Design the link between elbow and wrist of a palletizing robot; 300 a year, indoors, sometimes splashed.

Datum: elbow axis and the link's middle plane; x to the wrist, y up, depth toward the reducer.

- Reducer: body 135, flange face at depth 54, 16 M6 on 147.
- Motor: face at depth −30, spigot 110, four M8 on 145; shaft seal 52 × 7.
- Wrist shaft: 35, at x = 740, in a fork with 92 between its ears.
- Stop buffers, depth 64: 128 out, 26 either side of the x line; 106 out, on lines at 174° and 185°. Up to 9.7 kN.
- Covers on the motor side, depth −50: 96 × 62 at (232, 27), 136 × 62 at (565, 20). Cables run inside between them.
- Hose clips on top: M5 pairs 44 apart, at x = 138 and 554.
- Cable clip on the motor side: one M6 at (−80, 0), depth −27.
- Zeroing pin: 6 mm, radius 116, 281°.
- Wrist load: 1250 N. Every kilogram loads the shoulder.

Low mass and an inside run for cables both point to a hollow aluminium casting. A356 is sand-cast round a core, which stands in the two cover openings.

The section is a box with 6 mm walls that tapers toward the wrist. At x = 359 it is 105 × 93 mm, and 1250 N × 381 mm over about 57 cm³, its rounded corners allowed for, gives only 8.4 MPa.

The root is a round bell with the reducer on one side and the motor on the other. The bore between them is cut with the reducer's seat, and the motor's seat is set out from it, so the input gear runs true. A slot under the motor's spigot lets leaked grease out before it reaches the brake.

A lug in front and a tail behind meet the buffers; their roots are to be load-tested. The tip is 88 mm wide, which leaves 2 mm to each ear of the fork. Two further pads on top have ribs inside, which keep their M5 threads blind.

The model, in build123d:

```python
"""Forearm."""

import math
from bisect import bisect
from collections import namedtuple
from functools import cache
from itertools import accumulate
from build123d import *

FOREARM = 740
UPPER_ANGLE, FORE_ANGLE = 100, 10  # above level, as the robot stands


def polar(radius, angle, centre=(0, 0)):
    return centre[0] + radius * math.cos(math.radians(angle)), centre[1] + radius * math.sin(math.radians(angle))


def ring(count, circle, start=0, centre=(0, 0)):
    """Even places on a bolt circle."""
    return [polar(circle / 2, start + 360 * k / count, centre) for k in range(count)]


def grid(xs, ys):
    return [(x, y) for x in xs for y in ys]


def level(z, x=0, y=0):
    """A face that looks up."""
    return Plane((x, y, z), (1, 0, 0), (0, 0, 1))


def under(z, x=0, y=0):
    """A face that looks down."""
    return Plane((x, y, z), (1, 0, 0), (0, 0, -1))


def flipped(spots):
    """The same places or corners, named on a face that looks the other way."""
    return [(spot[0], -spot[1], *spot[2:]) for spot in spots]


def slanted(angle, *spots):
    """Places or corners that are measured along and across a line at this angle."""
    return [(*polar(y, angle + 90, polar(x, angle)), *rest) for x, y, *rest in spots]


def radial(radius, angle, z, centre=(0, 0)):
    """A face that looks away from an axis along z."""
    return Plane((*polar(radius, angle, centre), z), (0, 0, 1), (*polar(1, angle), 0))


STOCK = 3
DRAFT = 2
LEAD_IN = 0.6
PITCH = {3: 0.5, 4: 0.7, 5: 0.8, 6: 1, 8: 1.25, 10: 1.5, 12: 1.75, 16: 2}  # ISO 261
POINT = 140
Holes = namedtuple("Holes", "plane spots d depth thread sink reamed point", defaults=(0, None, False, POINT))
Seat = namedtuple("Seat", "plane steps")
Slot = namedtuple("Slot", "plane angle span depth")
SLOT_W = 6


def tapped(plane, spots, size, thread):
    return Holes(plane, spots, size, thread + 3 * PITCH[size], thread)


def zero_hole(plane, depth, spot=(0, 0)):
    return Holes(plane, [spot], 6, depth, reamed=True)


Motor = namedtuple("Motor", "frame notch flange spigot spigot_h circle screw shaft shaft_l key end_screw lengths tail plug grams")
MOTOR_130 = Motor(130, 22, 12, 110, 5, 145, 8, 22, 57, 6, 8, (120, 35, 35), (110, 90), "power", 9500)
Reducer = namedtuple("Reducer", "body flange length nose flange_at flange_t carrier bore quill case_bolts out_bolts dowel face_ring grams")
REDUCER_3 = Reducer(135, 159, 62, 8, 18, 14, 112, 38, 35, (16, 147, 6, 11.25), ((12, 92, 8, 15),), (6, 16, 92, 180), 48, 6300)
QUILL_GAP = 8
SEAL_3 = (35, 52, 7)
PIVOT_BEARING = (35, 62, 18)  # ISO 355, 32007


def case_spots(reducer):
    count, circle, _, start = reducer.case_bolts
    return ring(count, circle, start)


def motor_spots(motor):
    return ring(4, motor.circle, 45)


def reducer_seat(reducer):
    """How far the case reaches into its housing, with room behind it."""
    return reducer.length - reducer.flange_at - reducer.flange_t + 2


def motor_seat(plane, motor, seal):
    """Spigot and lip seal of a motor that drives a reducer directly."""
    return Seat(plane, [(motor.spigot, motor.spigot_h + 1), (seal[1], QUILL_GAP + 1 + seal[2])])


def weep_slot(seat):
    """Under a motor that lies level: what gets past the lip seal runs out here, and not into the brake."""
    d, depth = seat.steps[0]
    return Slot(seat.plane, 90, (d / 2 - 5, d / 2 + 18), depth)


def input_bore(plane, seal, wall):
    """The way through for its input gear. It is bored together with the reducer's seat, and the motor's seat is then set out from it."""
    return Seat(plane, [(seal[1] - 6, wall + STOCK + 1)])


FORE_LUG = (120, 149, 26, 75)  # from x, to x, half width and top
FORE_TAIL = (174, 185, 118)  # from angle, to angle, and radius
POST_HEIGHT = 64
POST_DRAFT = 1.2
ZERO_3_AT, ZERO_3_EAR = (116, 191), (20, 48)  # radius of the zeroing pin, and its angle from the upper arm's line; width and height of the ear that takes it
OUTPUT_3 = 86
SADDLE_SPAN = 44
SADDLE_SPOTS = grid((0,), (-SADDLE_SPAN / 2, SADDLE_SPAN / 2))
FORE_WALL, ROOT_R, TIP_R, TIP_HALF = 6, 96, 39, 44
FORE_ROWS = [(x, y0, y1, z0, z1, 5, 0) for x, y0, y1, z0, z1 in [
    (-ROOT_R, -ROOT_R, ROOT_R, -26, 50), (12, -94, 98, -26, 50), (65, -81, 101, -27, 50), (132, -62, 99, -40, 50), (247, -38, 92, -47, 49), (359, -22, 83, -46, 47),
    (468, -17, 73, -45, 45), (575, -20, 62, -43, 43), (679, -31, 49, -41, 41), (730, -38, 41, -41, 41), (FOREARM + TIP_R, -TIP_R, TIP_R, -41, 41)]]
FORE_ROOM = (86, 696)
BELL_R, BELL_FACE, FORE_FLOOR, MOTOR_3_FACE = 89, 76, 0.5, -30
FORE_EAR = (143, -66, 9)
FORE_SADDLES, FORE_PADS = [(138, 102), (554, 68)], [(226, 97), (471, 76)]  # along the top edge, with their heights
FORE_SADDLE_PAD, FORE_PAD = (22, 68), (26, 44)
FORE_PAD_RIB = (16, 19)  # width and depth of a rib inside each pad, which keeps its threads blind
Port = namedtuple("Port", "at size window spots")
HATCH_SEAT = -50
HATCH_PORT, OUTLET_PORT = Port((232, 27), (96, 62), (68, 42), grid((-41, 41), (-22, 22))), Port((565, 20), (136, 62), (108, 42), grid((-61, 61), (-22, 22)))
FORE_PORTS = (HATCH_PORT, OUTLET_PORT)
FORE_FLANGE_SEAT = OUTPUT_3 - REDUCER_3.flange_at - REDUCER_3.flange_t
FORE_SEAT = Seat(level(BELL_FACE), [(REDUCER_3.flange + 1, BELL_FACE - FORE_FLANGE_SEAT), (REDUCER_3.body, BELL_FACE - FORE_FLANGE_SEAT + reducer_seat(REDUCER_3))])
FORE_CASE_HOLES = tapped(level(FORE_FLANGE_SEAT), case_spots(REDUCER_3), 6, 18)
FORE_INPUT_BORE = input_bore(level(FORE_FLOOR), SEAL_3, FORE_FLOOR - MOTOR_3_FACE)
FORE_MOTOR_SEAT = motor_seat(under(MOTOR_3_FACE), MOTOR_130, SEAL_3)
FORE_WEEP = weep_slot(FORE_MOTOR_SEAT)
FORE_MOTOR_HOLES = tapped(FORE_MOTOR_SEAT.plane, motor_spots(MOTOR_130), 8, 20)
FORE_TIP_SEAT = Seat(level(TIP_HALF, FOREARM), [(PIVOT_BEARING[0], 2 * TIP_HALF + STOCK + 1)])
FORE_HATCH_HOLES = [tapped(under(HATCH_SEAT, *port.at), port.spots, 4, 9) for port in FORE_PORTS]
FORE_TOOLING_HOLES = Holes(level(42), [FORE_EAR[:2], (FOREARM - 34, 0)], 6.6, 85)  # the second, inside the fork, holds it on the mill
FORE_SADDLE_HOLES = [Holes(Plane((x, y, 0), (1, 0, 0), (0, 1, 0)), SADDLE_SPOTS, 5, 22, 19) for x, y in FORE_SADDLES]
FORE_PAD_HOLES = [tapped(Plane((x, y, 0), (1, 0, 0), (0, 1, 0)), grid((0,), (-12, 12)), 5, 10) for x, y in FORE_PADS]
FORE_CLIP_HOLES = tapped(under(-27), [(-80, 0)], 6, 12)
FORE_SET_HOLE = Holes(Plane((FOREARM, TIP_R, 0), (1, 0, 0), (0, 1, 0)), [(0, 0)], 8, 26, 24)
FORE_GREASE_HOLE = Holes(radial(ROOT_R - 0.5, -105, 10), [(0, 0)], 8, 42, 13)
FORE_ZERO_ANGLE = ZERO_3_AT[1] + UPPER_ANGLE - FORE_ANGLE
FORE_ZERO_HOLE = zero_hole(level(ZERO_3_EAR[1]), ZERO_3_EAR[1] + 2, polar(ZERO_3_AT[0], FORE_ZERO_ANGLE))


def outline(corners, plane=Plane.XY, inset=0.0):
    """A face through corners (x, y) or (x, y, radius), drawn in by inset all round."""
    points = [Vector(c[0], c[1]) for c in corners]
    turn = math.copysign(1, sum(a.cross(b).Z for a, b in zip(points, points[1:] + points[:1])))
    bends = []
    for k, corner in enumerate(corners):
        back, on = (points[k - 1] - points[k]).normalized(), (points[(k + 1) % len(points)] - points[k]).normalized()
        half, bisector = math.radians(back.get_angle(on)) / 2, (back + on).normalized()
        convex = turn * math.copysign(1, on.cross(back).Z)
        at = points[k] + bisector * (convex * inset / math.sin(half))
        radius = max(corner[2] - convex * inset, 0.5) if len(corner) > 2 and corner[2] else 0
        leg = radius / math.tan(half)
        bends.append([at + back * leg, at + bisector * (radius / math.sin(half) - radius), at + on * leg] if radius else [at])
    edges = []
    for bend, following in zip(bends, bends[1:] + bends[:1]):
        edges += [Edge.make_three_point_arc(*bend)] if len(bend) > 1 else []
        edges.append(Edge.make_line(bend[-1], following[0]))
    return plane * Face(Wire(edges))


def oblong(size, radius, centre=(0, 0)):
    """The corners of a rectangle, rounded if a radius is given."""
    return [(centre[0] + i * size[0] / 2, centre[1] + j * size[1] / 2, radius) for i, j in ((-1, -1), (1, -1), (1, 1), (-1, 1))]


def turned(profile, plane=Plane.XY):
    """The solid of a profile (radius, height) about the plane's normal."""
    return plane * Solid.revolve(outline(profile, Plane.XZ), 360, Axis.Z)


def barrel(d, low, high, plane=Plane.XY, bore=0):
    return turned([(bore / 2, low), (d / 2, low), (d / 2, high), (bore / 2, high)], plane)


def boss(d, height, plane, edge=2, draft=DRAFT):
    """A drafted round boss that stands on the plane; d is its size at the top."""
    return turned([(0, 0), (d / 2 + height * math.tan(math.radians(draft)), 0), (d / 2, height, edge), (0, height)], plane)


def pad(corners, plane, height, edge=0, draft=DRAFT):
    """A drafted pad that stands on the plane with these corners, its top edge rounded."""
    face = outline(corners, plane)
    face = face if face.normal_at().dot(plane.z_dir) > 0 else outline(corners[::-1], plane)
    solid = Solid.extrude_taper(face, plane.z_dir * height, draft) if draft else Solid.extrude(face, plane.z_dir * height)
    return solid.fillet(edge, solid.faces().sort_by(Axis(plane.origin, plane.z_dir))[-1].edges()) if edge else solid


def slab(corners, plane, height):
    return pad(corners, plane, height, draft=0)


def drills(*groups, above=4):
    """The room that each hole takes, with its thread, counterbore and the drill's point."""
    tools = []
    for holes in groups:
        core = (holes.d - PITCH[holes.d] if holes.thread else holes.d) / 2
        profile = [(0, -holes.depth - core / math.tan(math.radians(holes.point / 2))), (core, -holes.depth)]
        wide = (holes.d, holes.thread) if holes.thread else holes.sink
        profile += [(core, -wide[1]), (wide[0] / 2, -wide[1]), (wide[0] / 2, above)] if wide else [(core, above)]
        tool = turned([*profile, (0, above)])
        tools += [tool.moved(holes.plane.location * Pos(x, y)) for x, y in holes.spots]
    return tools


def bores(*seats, above=STOCK + 1):
    """The room that each stepped bore takes, with a lead-in at every step."""
    tools = []
    for seat in seats:
        profile, top = [(0, above), (seat.steps[0][0] / 2 + LEAD_IN, above)], 0
        for d, depth in seat.steps:
            profile += [(d / 2 + LEAD_IN, -top), (d / 2, -top - LEAD_IN), (d / 2, -depth)]
            top = depth
        tools.append(turned([*profile, (0, -top)], seat.plane))
    return tools


def slotted(slot, above=2):
    """The room that a slot takes."""
    with BuildPart() as room:
        with BuildSketch(slot.plane.offset(above)):
            SlotCenterPoint(polar(sum(slot.span) / 2, slot.angle), polar(slot.span[1], slot.angle), SLOT_W)
        extrude(amount=-above - slot.depth)
    return room.part


def faced(plane, d, above=STOCK + 1):
    """The stock that comes off a round face."""
    return barrel(d, 0, above, plane)


def section(x, y0, y1, z0, z1, n, mid, slope):
    """The outline across X at x: y0 to y1 wide at height mid, z0 to z1 high. n: 2 an ellipse, 6 nearly square. Both halves lean in from mid by slope."""
    y, half, edges = (y0 + y1) / 2, (y1 - y0) / 2, []
    for high, power in zip((z1 - mid, z0 - mid), n):
        lean = min(slope * abs(high), 0.6 * half)
        turns = [k * math.pi / 400 for k in range(401)]
        rise = [abs(math.sin(t)) ** (2 / power) if 0 < k < 400 else 0 for k, t in enumerate(turns)]
        fine = [Vector(x, y + (half - lean * r) * math.copysign(abs(math.cos(t)) ** (2 / power), math.cos(t)), mid + high * r) for t, r in zip(turns, rise)]
        run = [0, *accumulate((b - a).length for a, b in zip(fine, fine[1:]))]
        spots = [(bisect(run, s := run[-1] * k / 16) - 1, s) for k in range(1, 16)]
        points = [fine[0], *(fine[i] + (fine[i + 1] - fine[i]) * ((s - run[i]) / (run[i + 1] - run[i])) for i, s in spots), fine[-1]]
        ways = [Vector(0, -lean, way * high).normalized() * (run[-1] / 16) for way in (1, -1)]
        edges.append(Edge.make_spline(points, ways, parameters=list(range(17)), scale=False))
    return Wire(edges)


def barrel_end(row, depth):
    """Rows that close a link's end as a barrel about z."""
    x, y0, y1, z0, z1, n, mid = row
    y, rows = (y0 + y1) / 2, []
    for f in (0.12, 0.2, 0.3, 0.4, 0.5, 0.6, 0.7, 0.8, 0.87, 0.93, 0.97, 0.99, 1):
        fz = 1 - (1 - f) ** 4 * 1.1
        rows.append((x + depth * (1 - math.sqrt(1 - f * f)), y + (y0 - y) * f, y + (y1 - y) * f, mid + (z0 - mid) * fz, mid + (z1 - mid) * fz, n, mid))
    return rows


def even(rows, count):
    """Rows at even steps, on curves that pass through the given ones and never overshoot them."""
    flat = [(*r[:5], *(r[5] if isinstance(r[5], tuple) else (r[5], r[5])), r[6]) for r in rows]
    steps = [math.hypot(b[0] - a[0], max(abs(v - u) for u, v in zip(a[1:5], b[1:5]))) for a, b in zip(flat, flat[1:])]
    rates = [[(v - u) / h for u, v in zip(a, b)] for a, b, h in zip(flat, flat[1:], steps)]
    slopes = [rates[0], *([2 * p * q / (p + q) if p * q > 0 else 0 for p, q in zip(a, b)] for a, b in zip(rates, rates[1:])), rates[-1]]
    out = []
    for i in range(count):
        s, k = i * sum(steps) / (count - 1), 0
        while k < len(steps) - 1 and s > steps[k]:
            s, k = s - steps[k], k + 1
        t, h = s / steps[k], steps[k]
        r = [(1 + 2 * t) * (1 - t) ** 2 * a + t * (1 - t) ** 2 * h * p + t * t * (3 - 2 * t) * b + t * t * (t - 1) * h * q for a, b, p, q in zip(flat[k], flat[k + 1], slopes[k], slopes[k + 1])]
        out.append((*r[:5], (r[5], r[6]), r[7]))
    return out


def lofted(rows):
    """A smooth solid along X through even rows, with draft from their widest line."""
    beside = [(rows[max(k - 1, 0)], rows[min(k + 1, len(rows) - 1)]) for k in range(len(rows))]
    steep = [min(math.hypot(1, max(abs(b[1] - a[1]), abs(b[2] - a[2])) / (b[0] - a[0])), 4) for a, b in beside]
    return Solid.make_loft([section(*r, math.tan(math.radians(DRAFT)) * s) for r, s in zip(rows, steep)])


def link_skin(rows, start, end):
    """A link's outer body, with a barrel of these radii at each end."""
    return lofted(even(barrel_end(rows[0], start) + rows[1:-1] + barrel_end(rows[-1], -end)[::-1], 44))


def link_room(rows, wall, span):
    """The room that a core leaves in a link, over a span of its length."""
    inner = [(x, y0 + wall, y1 - wall, z0 + wall, z1 - wall, n, mid + 1) for x, y0, y1, z0, z1, n, mid in even(rows[1:-1], 120) if span[0] <= x <= span[1]]
    return lofted(even(inner, 16))


def drafted(corners, centre, tip, root):
    """A post or lug that has these corners at its buffers' height, and grows toward its root."""
    faces = [outline(corners, level(z, *centre), math.copysign(math.tan(math.radians(POST_DRAFT)), root - tip) * (POST_HEIGHT - z)) for z in (tip, root)]
    return Solid.make_loft([face.outer_wire() for face in faces], ruled=True)


@cache
def forearm_skin():
    x0, x1, half, top = FORE_LUG
    with BuildPart() as arm:
        add(link_skin(FORE_ROWS, ROOT_R, TIP_R))
        add(turned([(0, 5), (ROOT_R - 4, 5), (ROOT_R - 5, 48, 20), (BELL_R - 1, 60, 20), (BELL_R - 1.5, BELL_FACE, 3), (0, BELL_FACE)]))
        add([pad(oblong((MOTOR_130.frame + 4,) * 2, 20), under(-4), -MOTOR_3_FACE + STOCK - 4), boss(18, 22, under(-5, *FORE_CLIP_HOLES.spots[0]), 1)])
        loft([outline([(rear, -w, 3), (front - 3, -w, 4), (front + 1, 0, 90), (front - 3, w, 4), (rear, w, 3)], level(z)) for z, rear, front, w in ((36, x0 - 52, x1 + 2, half + 2), (top - 2, x0 - 2, x1, half), (top, x0 + 2, x1 - 2, half - 2))], ruled=True)
        add([boss(PIVOT_BEARING[0] + 13, TIP_HALF + 2 - 20, plane, 1) for plane in (level(20, FOREARM), under(-20, FOREARM))])
        a, b, reach = FORE_TAIL
        tail = [polar(BELL_R - 6, a), (*polar(reach, a), 3), (*polar(reach, b), 3), polar(BELL_R - 6, b)]
        add([drafted(tail, (0, 0), top, 0), Solid.extrude_taper(outline(tail[::-1], Plane.XY, -POST_HEIGHT * math.tan(math.radians(POST_DRAFT))), (0, 0, -8), 10)])
        add([pad(oblong([size + 4 for size in port.size], 10), under(-30, *port.at), -HATCH_SEAT + 2 - 30, draft=4) for port in FORE_PORTS])
        for places, (length, width), stock in ((FORE_SADDLES, FORE_SADDLE_PAD, 2), (FORE_PADS, FORE_PAD, 0.5)):  # pads on the top edge
            for x, y in places:
                block = oblong((length, 18), 3, (x, y - 9 + stock))
                add([pad(block, Plane.XY, width / 2, 2, 1.5), pad(flipped(block), under(0), width / 2, 2, 1.5)])
        ear = oblong((2 * FORE_EAR[2] + 2, 36), FORE_EAR[2], (FORE_EAR[0], FORE_EAR[1] + 18 - FORE_EAR[2]))
        add([pad(ear, Plane.XY, 7, 2), pad(flipped(ear), under(0), 7, 2)])
        (width, height), tip = ZERO_3_EAR, ZERO_3_AT[0] + ZERO_3_EAR[0] / 2  # the ear for the zero pin
        add(pad(slanted(FORE_ZERO_ANGLE, *oblong((tip - BELL_R + 10, width), 8, ((tip + BELL_R - 10) / 2, 0))), Plane.XY, height, 2, POST_DRAFT))
        seat, step = REDUCER_3.body / 2 - STOCK, BELL_FACE - FORE_SEAT.steps[1][1]  # the reducer's room
        add(turned([(0, FORE_FLOOR), (seat - 3, FORE_FLOOR, 10), (seat - 1, step + 2), (seat, BELL_FACE + 1), (0, BELL_FACE + 1)]), mode=Mode.SUBTRACT)
        eye = PIVOT_BEARING[0] / 2 - STOCK
        add(turned([(0, -TIP_HALF - 3), (eye, -TIP_HALF - 3), (eye - 1.5, 0), (eye, TIP_HALF + 3), (0, TIP_HALF + 3)], level(0, FOREARM)), mode=Mode.SUBTRACT)
    return arm.part


@cache
def forearm_room():
    with BuildPart() as room:
        add(link_room(FORE_ROWS, FORE_WALL, FORE_ROOM))
        add([slab(oblong((port.size[0], port.size[1] - 4), 8, port.at), level(HATCH_SEAT), 16) for port in FORE_PORTS], mode=Mode.SUBTRACT)
        add([slab(oblong((FORE_PAD_RIB[0], 2 * FORE_PAD_RIB[1]), 4, spot), level(HATCH_SEAT), -2 * HATCH_SEAT) for spot in FORE_PADS], mode=Mode.SUBTRACT)
        add([slab(oblong(port.window, 12, port.at), level(HATCH_SEAT - 2), 30) for port in FORE_PORTS])
    return room.part


with BuildPart() as arm:
    add(forearm_skin())
    add(forearm_room(), mode=Mode.SUBTRACT)
    add([slab(oblong((MOTOR_130.frame + 8,) * 2, 16), FORE_MOTOR_SEAT.plane, 6), faced(level(TIP_HALF, FOREARM), 52), faced(under(-TIP_HALF, FOREARM), 52)], mode=Mode.SUBTRACT)
    add([slab(oblong([size + 20 for size in port.size], 10), under(HATCH_SEAT, *port.at), STOCK) for port in FORE_PORTS], mode=Mode.SUBTRACT)
    add([slab(oblong([size + 4 for size in FORE_SADDLE_PAD], 0), holes.plane, STOCK) for holes in FORE_SADDLE_HOLES], mode=Mode.SUBTRACT)
    add(bores(FORE_SEAT, FORE_INPUT_BORE, FORE_MOTOR_SEAT, FORE_TIP_SEAT), mode=Mode.SUBTRACT)
    add(drills(FORE_CASE_HOLES, FORE_MOTOR_HOLES, *FORE_HATCH_HOLES, FORE_TOOLING_HOLES, *FORE_SADDLE_HOLES, *FORE_PAD_HOLES, FORE_CLIP_HOLES, FORE_SET_HOLE, FORE_GREASE_HOLE, FORE_ZERO_HOLE), mode=Mode.SUBTRACT)
    add(slotted(FORE_WEEP), mode=Mode.SUBTRACT)

result = arm.part
```
